A toy figure's hollow head of soft vinyl has to be joined to the steel rod that turns it by 18° to each side. Taking the underside of the neck as zero, the neck's floor is 1.5 mm thick with a 10.4 mm hole; the neck is 17.6 mm across outside and 14.6 mm inside. The rod is 2 mm thick and ends 8 mm above zero. The head can be warmed for fitting. Someone may lift the whole toy by it, with 20 N, or twist it by force, and neither should break anything. 50,000 toys a year, used in dry rooms.

The vinyl can stretch, so the plug is a hard button that its neck snaps over. The bead is 13.6 mm across; the warm lip stretches by 31% to pass it, helped by a cone that narrows toward the top. Under the bead, a groove 1.6 mm high takes the 1.5 mm floor. The groove is 0.08 mm larger than the hole, a light grip that turns the head but slips if it is forced. A flange 16.8 mm across supports the neck from below, and stays inside its outline.

Acetal suits the slip and the press fit. The bore is 1.94 mm, for 0.06 mm of interference, and 8 mm deep. Its closed end stops the rod and sets the height of the head.

A solid plug would sink and cool slowly. A ring-shaped hollow from below leaves a central boss; its wall and the one behind the groove are about 1.4 mm thick, though the bead stays thicker. Two side jaws form the groove. The hold of lip and press fit at 20 N is to be tested.

CAD program (build123d, mm):

```python
"""Neck plug. Pressed on the rod to the end of its bore. The neck's lip lies in the groove under its bead, and slips round there if the head is forced."""

import math
from build123d import *

NECK_Z = 124
NECK_R = 8.8
HEAD_WALL = 1.5
NECK_HOLE, BEAD_D, PLUG_H = 10.4, 13.6, 9.4  # the lip of the soft neck is drawn over the plug's bead
GRIP = 0.06
ROD_D = 2.0
ROD_TOP = 132


def rounded(points):
    """A face through corners (u, v, radius)."""
    face = Face(Wire.make_polygon([p[:2] for p in points]))
    for u, v, *radius in points:
        if radius and radius[0] > 0:
            face = face.fillet_2d(radius[0], [min(face.vertices(), key=lambda c: math.hypot(c.X - u, c.Y - v))])
    return face if face.normal_at().Z > 0 else -face


def turned(points):
    """A body of revolution about z from corners (radius, z, rounding)."""
    return Solid.revolve(Plane.XZ * rounded(points), 360, Axis.Z)


groove, bead, bore, depth = NECK_HOLE / 2 + 0.04, HEAD_WALL + 0.1, (ROD_D - GRIP) / 2, ROD_TOP - NECK_Z
with BuildPart() as plug:
    add(turned([(0, PLUG_H), (3.8, PLUG_H, 1), (BEAD_D / 2, bead + 0.8), (BEAD_D / 2, bead), (groove, bead), (groove, 0), (NECK_R - 0.4, 0), (NECK_R - 0.4, -1.2),
                (3.9, -1.2), (3.3, 7, 0.3), (2.4, 7, 0.3), (2.3, -0.5), (bore + 0.4, -0.5), (bore, 0), (bore, depth), (0, depth)]))

result = plug.part
```
